A prosthetic hand grips with soft pads on the undersides of its four fingertips. One pad must suit all four, so 400 are needed a year.

- Each hard fingertip has a flat seat, 1.5 mm below the tip's centre line. The seat starts at a square shoulder 7 mm along that line, measured, like the places below, from the fixed bend where the tip joins the finger.
- The pad completes the tip's rounded outline without a step. At the shoulder this is 12.9 mm wide and reaches 6 mm below the line. At 17 mm it is 9.4 mm wide and reaches 4.4 mm below. The tip ends in a dome at 23 mm.
- It presses on objects with up to 35 N, and is dragged sideways by them.
- It meets skin grease, crumbs and wiping.

Grip and grease point to a nitrile rubber, and 400 identical pieces a year justify a simple mould.

The pad is the lower part of the fingertip's own shape, cut off by the seat and the shoulder, so it continues the finger without a step. It is about 15.6 mm long and 12.7 mm wide. Its thickness falls from 4.5 mm at the shoulder to a thin edge in the dome, which leaves the most rubber under the ball of the finger.

Both mating faces are plain flats at right angles. The large one takes the glue; the small one backs the pad against being pushed toward the knuckle. The outline is widest near the flat back and narrows all the way down, so the pad leaves a one-piece cavity without an undercut. Over some 150 mm² of seat, 35 N is only about 0.2 MPa.

The model, in build123d:

```python
"""Finger pad."""

import functools
import math
from bisect import bisect
from itertools import accumulate
from build123d import *

PAD_AT = (7, -1.5)
TIP_ROWS = [(-6, -6.6, 6.6, -6, 6.4, 2.6, 0), (2, -6.8, 6.8, -6.2, 6.4, 2.6, 0), (9, -6.2, 6.2, -5.9, 4.8, 2.4, 0), (23, -4.7, 4.7, -4.4, 3.2, 2.2, 0)]


def section(x, y0, y1, z0, z1, n, mid, slope, side):
    """The outline across X at x: y0 to y1 wide at height mid, z0 to z1 high. n: 2 an ellipse, 3 full, 6 nearly square; (above, below) if they differ. Both halves lean in from mid by slope, the draft."""
    y, half, edges = (y0 + y1) / 2, (y1 - y0) / 2, []
    for high, power in zip((z1 - mid, z0 - mid), n if isinstance(n, tuple) else (n, n)):
        if abs(high) < 1e-6:
            edges.append(Edge.make_line((x, y1, mid), (x, y0, mid)))
            continue
        lean = min(slope * abs(high), 0.6 * half)
        turns = [k * math.pi / 400 for k in range(401)]
        rise = [abs(math.sin(t)) ** (2 / power) if 0 < k < 400 else 0 for k, t in enumerate(turns)]
        fine = [Vector(x, y + (half - lean * r) * math.copysign(abs(math.cos(t)) ** (2 / power), math.cos(t)), mid + high * r) for t, r in zip(turns, rise)]
        run = [0, *accumulate((b - a).length for a, b in zip(fine, fine[1:]))]
        spots = [(bisect(run, s := run[-1] * k / 12) - 1, s) for k in range(1, 12)]
        points = [fine[0], *(fine[i] + (fine[i + 1] - fine[i]) * ((s - run[i]) / (run[i + 1] - run[i])) for i, s in spots), fine[-1]]
        ways = [Vector(0, -lean, way * high).normalized() * (run[-1] / 12) for way in (1, -1)]
        edges.append(Edge.make_spline(points, ways, parameters=list(range(13)), scale=False))
    return Wire([edges[side < 0], Edge.make_line((x, y0, mid), (x, y1, mid))] if side else edges)


def rounded(s, depth, how):
    """Rows that close the end s over depth: a "dome", a barrel about "y" or "z" (which narrows at its tip, for draft), or "flat" with an edge of that radius."""
    x, y0, y1, z0, z1, n, mid = s
    y, out = (y0 + y1) / 2, []
    for f in (0.12, 0.2, 0.3, 0.4, 0.5, 0.6, 0.7, 0.8, 0.87, 0.93, 0.97, 0.99, 1):
        fy, fz = {"dome": (f, f), "y": (1, f), "z": (f, 1 - (1 - f) ** 4 * 1.3), "flat": (1, 1)}[how]
        edge = abs(depth) * (1 - f) * (how == "flat")
        out.append((x + depth * (1 - math.sqrt(1 - f * f)), y + (y0 - y) * fy + edge, y + (y1 - y) * fy - edge, mid + (z0 - mid) * fz + edge, mid + (z1 - mid) * fz - edge, n, mid))
    return out


def even(rows):
    """Rows at even steps, on curves that pass through the given ones and never overshoot them: a loft through uneven sections bulges."""
    flat = [(*r[:5], *(r[5] if isinstance(r[5], tuple) else (r[5], r[5])), r[6]) for r in rows]
    steps = [math.hypot(b[0] - a[0], max(abs(v - u) for u, v in zip(a[1:5], b[1:5]))) for a, b in zip(flat, flat[1:])]
    rates = [[(v - u) / h for u, v in zip(a, b)] for a, b, h in zip(flat, flat[1:], steps)]
    slopes = [rates[0], *([2 * p * q / (p + q) if p * q > 0 else 0 for p, q in zip(a, b)] for a, b in zip(rates, rates[1:])), rates[-1]]
    out, count = [], min(max(round(sum(steps) / 15), 20), 40)
    for i in range(count):
        s, k = i * sum(steps) / (count - 1), 0
        while k < len(steps) - 1 and s > steps[k]:
            s, k = s - steps[k], k + 1
        t, h = s / steps[k], steps[k]
        r = [(1 + 2 * t) * (1 - t) ** 2 * a + t * (1 - t) ** 2 * h * p + t * t * (3 - 2 * t) * b + t * t * (t - 1) * h * q for a, b, p, q in zip(flat[k], flat[k + 1], slopes[k], slopes[k + 1])]
        out.append((*r[:5], (r[5], r[6]), r[7]))
    return out


def laid(rows, wall, start, end, past):
    rows = [(*r[:5], r[5] if len(r) > 5 else 2.5, r[6] if len(r) > 6 else (r[3] + r[4]) / 2) for r in rows]
    if wall:
        slope = lambda k, i: (rows[min(k + 1, len(rows) - 1)][i] - rows[max(k - 1, 0)][i]) / (rows[min(k + 1, len(rows) - 1)][0] - rows[max(k - 1, 0)][0])
        rows = [(r[0], *(r[i] + wall * math.hypot(1, slope(k, i)) * (1 if i % 2 else -1) for i in range(1, 5)), *r[5:]) for k, r in enumerate(rows)]
    for way, how in ((1, start), (-1, end)):
        first, rest = (rows[0], rows[1:]) if way > 0 else (rows[-1], rows[-2::-1])
        first = (first[0] + way * (wall if how else -past * bool(wall)), *first[1:])
        rows = ((rounded(first, way * max(how[0] - wall, 1), how[1]) if how else [first]) + rest)[::way]
    return even(rows)


def body(rows, wall=0.0, start=None, end=None, side=0, past=1.0, draft=1.5, at=Plane.XY):
    """A smooth solid along X through rows (x, y0, y1, z0, z1, n, mid); n and mid may be left off; mid = z0 (a flat bottom) is for solid bodies with square or dome ends only.
    start, end: (depth, "dome", "y", "z" or "flat") closes that end inside the first or last x, round or with an edge radius, and the next row lies further in than depth; None cuts it square and leaves it open.
    With wall: the room inside, which runs past an open end. side: 1 or -1 gives only what lies above or below mid; a room then reaches 1 past it, so that a half shell is the one less the other. at: where X, Y and Z lie."""
    rows = [(*r[:6], r[6] - side * bool(wall)) for r in laid(rows, wall, start, end, past)]
    near = [(rows[max(k - 1, 0)], rows[min(k + 1, len(rows) - 1)]) for k in range(len(rows))]
    steep = [min(math.hypot(1, max(abs(b[1] - a[1]), abs(b[2] - a[2])) / (b[0] - a[0])), 4) for a, b in near]
    return Solid.make_loft([at * section(*r, math.tan(math.radians(draft)) * s, side) for r, s in zip(rows, steep)])


def box(x, y, z):
    """The block between three pairs of bounds."""
    return Solid.make_box(x[1] - x[0], y[1] - y[0], z[1] - z[0], Plane(origin=(x[0], y[0], z[0])))


@functools.cache
def fingertip():
    return body(TIP_ROWS, start=(5, "dome"), end=(6, "dome"), draft=0)


def pad_room():
    return box((PAD_AT[0], 30), (-10, 10), (-10, PAD_AT[1]))


with BuildPart() as pad:
    add(fingertip())
    add(pad_room(), mode=Mode.INTERSECT)

result = pad.part
```
